Design the foot of a palletizing robot, between its pedestal and its swivel reducer. Datum: swivel axis, and the pedestal's milled top as z = 0; front is −x.

- Pedestal: M20 threads at x = −309 and −225 with y = ±228, and at x = 243 and 327 with y = ±215. Two 20 mm pins, 20 high: a round one at (−267, 228) and one with a diamond head at (285, −215).
- Reducer: its fixed face looks down at z = 150, 290 across, with twelve M16 threads on 220. Its turning flange, 390 across, lies at z = 240 to 270.
- Turret: 540 across, from z = 273 up, with a 400 mm seat for the reducer's flange at z = 270.
- An 85 mm cable tube stands on the axis from z = 115. Twelve lines go from it to a 300 x 116 connector plate on the +y side, its middle at z = 84. Fitters need a way in from behind.

Loads: 8 kN m tipping, 7,800 N m about the axis. Dusty hall; 300 a year.

This is a hollow box that takes cables in from the side and holds a reducer on its roof. At 300 a year a sand casting in grey iron gives that shape in one piece, and iron's weight does no harm at the foot.

Only four pads of 144 x 52 mm touch the pedestal; the rest stays 3 mm clear, so little has to be milled. A foam strip of 12 x 4.5 mm round the hollow shuts that gap against the hall's dust, and a sheet cover shuts the rear opening. The feet are 35 mm thick. With the bolt rows at least 430 mm apart, tipping to the side pulls each M20 with 8,000 / 0.43 / 4 = 4.7 kN. The arm swivels, so it also tips the foot over a corner; with the front and rear rows at least 468 mm apart, that pulls with up to 8,000 / 4 x √(1 / 0.43² + 1 / 0.468²) = 6.3 kN.

The reducer sits 8 mm deep in a 290 mm recess, on a floor 30 mm thick. Twelve M16 at 100 kN each hold 12 x 100 x 0.15 x 0.11 = 19.8 kN m by friction, against 7.8. The cable tube is pressed into the same floor.

A neck of 424 mm, bored to 400, clears the turning flange by 5 mm and ends 7 mm under the turret, and 4 mm under the edge of its 400 mm seat. The side walls are 18 mm thick beside the reducer and 16 mm in front of it and behind it, with openings for the connector plate and, at the rear, for hands.

The model, in FreeCAD:

```python
"""Base."""

import math
import FreeCAD as App
import Part
from FreeCAD import Vector

PITCH = {3: 0.5, 4: 0.7, 5: 0.8, 6: 1, 8: 1.25, 10: 1.5, 12: 1.75, 16: 2, 20: 2.5}
CLEAR = {3: 3.4, 4: 4.5, 5: 5.5, 6: 6.6, 8: 9, 10: 11, 12: 13.5, 16: 17.5, 20: 22}
GAUGE_HOLE = (6, 8)
BASE_PIN_D = 20
SWIVEL_CARRIER = 290
SWIVEL_OUT_BOLTS = (12, 220)  # count, circle
BASE_FRONT, BASE_REAR, BASE_HALF, FOOT_H, BASE_H, REAR_H, NECK = -345, 430, 255, 35, 165, 200, (424, 266)
DECK = (120, 150)  # underside and top of the floor that carries the reducer
TUBE_D = 85
BASE_PADS = [(-267, 228), (285, 215)]  # middle of each pair of anchor bolts, mirrored in y
BOLT_PAIR = 84
SOCKET_AT = (0, 84)
EARTH_AT = (-130, 130)
X, Y, Z = Vector(1, 0, 0), Vector(0, 1, 0), Vector(0, 0, 1)
ALONG = {"x": X, "y": Y, "z": Z}
# turns a profile from XY to the plane across an axis
ACROSS = {"x": App.Rotation(Vector(1, 1, 1), 120), "y": App.Rotation(X, 90), "z": App.Rotation()}
MIDDLE = (0, 0)


def polar(r, angle, centre=MIDDLE):
    return (centre[0] + r * math.cos(math.radians(angle)), centre[1] + r * math.sin(math.radians(angle)))


def circle(count, d, start=0, centre=MIDDLE):
    return [polar(d / 2, start + k * 360 / count, centre) for k in range(count)]


def grid(us, vs):
    return [(u, v) for u in us for v in vs]


def both(size, middle=0):
    return (middle - size, middle + size)


def spot(axis, place, height):
    """A point from its height along an axis and its two other coordinates."""
    u, v = place
    return Vector(*{"x": (height, u, v), "y": (u, height, v), "z": (u, v, height)}[axis])


def polygon(corners):
    """Corners are (u, v), or (u, v, radius)."""
    points = [Vector(c[0], c[1], 0) for c in corners]
    bends = []
    for k, corner in enumerate(corners):
        here = points[k]
        radius = corner[2] if len(corner) == 3 else 0
        if not radius:
            bends.append([here])
            continue
        back = (points[k - 1] - here).normalize()
        on = (points[(k + 1) % len(points)] - here).normalize()
        half = back.getAngle(on) / 2
        reach = radius / math.tan(half)
        inward = (back + on).normalize()
        bends.append([here + back * reach, here + inward * (radius / math.sin(half) - radius), here + on * reach])
    edges = []
    for k, bend in enumerate(bends):
        edges.append(Part.LineSegment(bends[k - 1][-1], bend[0]).toShape())
        if len(bend) == 3:
            edges.append(Part.Arc(*bend).toShape())
    return Part.Face(Part.Wire(edges))


def rect(us, vs, radius=0):
    return polygon([(us[0], vs[0], radius), (us[1], vs[0], radius), (us[1], vs[1], radius), (us[0], vs[1], radius)])


def slab(axis, face, span):
    """Extrudes a profile along an axis between two heights."""
    face.Placement = App.Placement(spot(axis, MIDDLE, span[0]), ACROSS[axis])
    return face.extrude(ALONG[axis] * (span[1] - span[0]))


def spin(profile):
    """Revolves a profile of (diameter, height) or (diameter, height, radius) about Z."""
    face = polygon([(p[0] / 2, *p[1:]) for p in profile])
    face.Placement = App.Placement(Vector(0, 0, 0), ACROSS["y"])
    return face.revolve(Vector(0, 0, 0), Z, 360)


def holes(axis, places, height, way, d, depth):
    """A set of holes from a face at this height; way is 1 or -1 along the axis."""
    # each tool starts 1 mm outside the face
    return [Part.makeCylinder(d / 2, depth + 1, spot(axis, p, height - way), ALONG[axis] * way) for p in places]


def clear(axis, places, height, way, size, depth):
    return holes(axis, places, height, way, CLEAR[size], depth + 1)


def tapped(axis, places, height, way, size, depth):
    return (holes(axis, places, height, way, size, depth)
            + holes(axis, places, height, way, size - PITCH[size], depth + 2 * PITCH[size]))


def ream_drill(d):
    return d - (0.2 if d <= 13 else 0.5)


def gauge_hole(axis, place, height, way):
    """For setting the swivel's zero; the turret has its fellow."""
    d, depth = GAUGE_HOLE
    return holes(axis, [place], height, way, d, depth) + holes(axis, [place], height, way, ream_drill(d), depth + 1)


LEAD_IN = math.tan(math.radians(30))


def mouth(axis, place, height, way, d, length=1):
    """The lead-in of a bore that begins at this height."""
    return Part.makeCone(d / 2 + length * LEAD_IN, d / 2 - LEAD_IN, length + 1, spot(axis, place, height), ALONG[axis] * way)


ANCHORS = [(x + step, y * side) for x, y in BASE_PADS for side in (1, -1) for step in both(BOLT_PAIR / 2)]
BASE_DOWELS = [(BASE_PADS[0][0], BASE_PADS[0][1]), (BASE_PADS[1][0], -BASE_PADS[1][1])]
BASE_SIDE, REAR_BOX, PAD, BOLT_SEAT = BASE_HALF - 5, 370, (BOLT_PAIR + 60, 54), 252
REAR_SCREWS = grid((-228, -76, 76, 228), (22, 182))
SOCKET_SCREWS = grid((-138, 0, 138), both(48))
BATTERY_AT = (398, 0)
BATTERY_SCREWS = grid([BATTERY_AT[0]], both(64))
SWIVEL_STOP_R = 258
DRAIN_AT = (52, 0)  # the swivel's grease leaves here, under its reducer, by a hose to the socket plate


def stop_seat(way):
    """Two M12 for a block that limits the swivel."""
    return [polar(SWIVEL_STOP_R, way + side) for side in both(3.5)]


SIDE_THREADS = [tapped("y", grid([392], (73, 134)), side * BASE_HALF, -side, 12, 16) for side in (1, -1)]
BASE_HOLES = [clear("z", ANCHORS, FOOT_H, -1, 20, FOOT_H), holes("z", BASE_DOWELS, 0, 1, BASE_PIN_D, FOOT_H + 1),
              clear("z", circle(*SWIVEL_OUT_BOLTS), DECK[0], 1, 16, DECK[1] - DECK[0]), tapped("x", REAR_SCREWS, BASE_REAR, -1, 6, 12),
              tapped("y", [(u + SOCKET_AT[0], v + SOCKET_AT[1]) for u, v in SOCKET_SCREWS], BASE_SIDE, -1, 6, 12),
              tapped("z", BATTERY_SCREWS, REAR_H, -1, 5, 14), holes("z", [BATTERY_AT], REAR_H, -1, 12, 15),
              tapped("z", [EARTH_AT], DECK[0] + 3, 1, 6, 13), *SIDE_THREADS,
              tapped("z", [p for way in (50, 130, 230, 310) for p in stop_seat(way)], BASE_H, -1, 12, 20), gauge_hole("y", (0, 245), NECK[0] / 2, -1),
              tapped("z", [DRAIN_AT], DECK[0], 1, 8, 10), holes("z", [DRAIN_AT], DECK[0], 1, 6.5, DECK[1] - DECK[0] + 1)]
BASE_MOUTHS = [mouth("z", MIDDLE, DECK[1] + 8, -1, SWIVEL_CARRIER), mouth("z", MIDDLE, DECK[0], 1, TUBE_D)]


def base_hollow():
    return polygon([(-284, -184, 20), (-165, -184), (-150, -232, 20), (155, -232, 20), (172, -154, 20), (400, -154), (400, 154), (172, 154, 20), (155, 232, 20), (-150, 232, 20), (-165, 184), (-284, 184, 20)])


def base_casting():
    solids = [
        slab("z", rect((BASE_FRONT, -173), both(BASE_HALF), 14), (3, FOOT_H)),
        slab("z", rect((187, BASE_REAR), both(BASE_HALF), 4), (3, FOOT_H)),
        slab("z", rect((-200, 200), both(BASE_SIDE)), (3, FOOT_H)),
        slab("z", polygon([(-300, -200, 10), (-190, -200, 12), (-173, -BASE_SIDE, 8), (175, -BASE_SIDE, 10), (190, -170, 20), (REAR_BOX + 5, -170),
                           (REAR_BOX + 5, 170), (190, 170, 20), (175, BASE_SIDE, 10), (-173, BASE_SIDE, 8), (-190, 200, 12), (-300, 200, 10)]), (3, BASE_H)),
        slab("z", rect((REAR_BOX, BASE_REAR), both(BASE_HALF), 4), (3, REAR_H)),
        spin([(0, 150), (NECK[0] + 30, 150), (NECK[0] + 30, 176, 4), (NECK[0], 182, 4), (*NECK, 3), (0, NECK[1])]),
    ]
    for x, y in BASE_PADS:
        for side in (1, -1):
            solids.append(slab("z", rect(both(PAD[0] / 2, x), both(PAD[1] / 2 - 1, y * side), 10), (0, 4)))
    body = solids[0].multiFuse(solids[1:]).removeSplitter()

    # the hollow, the reducer's seat and the way for the cables
    for hollow in (
        slab("z", base_hollow(), (-10, DECK[0] + 3)),
        slab("z", rect((225, 400), both(154), 20), (100, BASE_H - 16)),
        slab("z", rect((-284, -225), both(184), 20), (100, BASE_H - 16)),
        slab("x", polygon([(-214, 36, 12), (214, 36, 12), (214, 170), (50, 170), (50, REAR_H - 14),
                           (-50, REAR_H - 14), (-50, 170), (-214, 170)]), (REAR_BOX + 14, BASE_REAR)),
        slab("y", rect(both(124, SOCKET_AT[0]), both(36, SOCKET_AT[1]), 10), (200, BASE_HALF)),
    ):
        body = body.cut(hollow)
    body = body.fuse(Part.makeCylinder(BOLT_SEAT / 2, 4, Vector(0, 0, DECK[0]))).removeSplitter()
    body = body.cut(spin([(0, 100), (TUBE_D, 100), (TUBE_D, DECK[1]), (SWIVEL_CARRIER, DECK[1]),
                          (SWIVEL_CARRIER, DECK[1] + 8), (400, DECK[1] + 8, 8), (400, NECK[1]), (0, NECK[1])]))
    return body.removeSplitter()


part = base_casting()
for tools in BASE_HOLES:
    part = part.cut(tools)
for tool in BASE_MOUTHS:
    part = part.cut(tool)

result = part.removeSplitter()
Part.show(result)
```
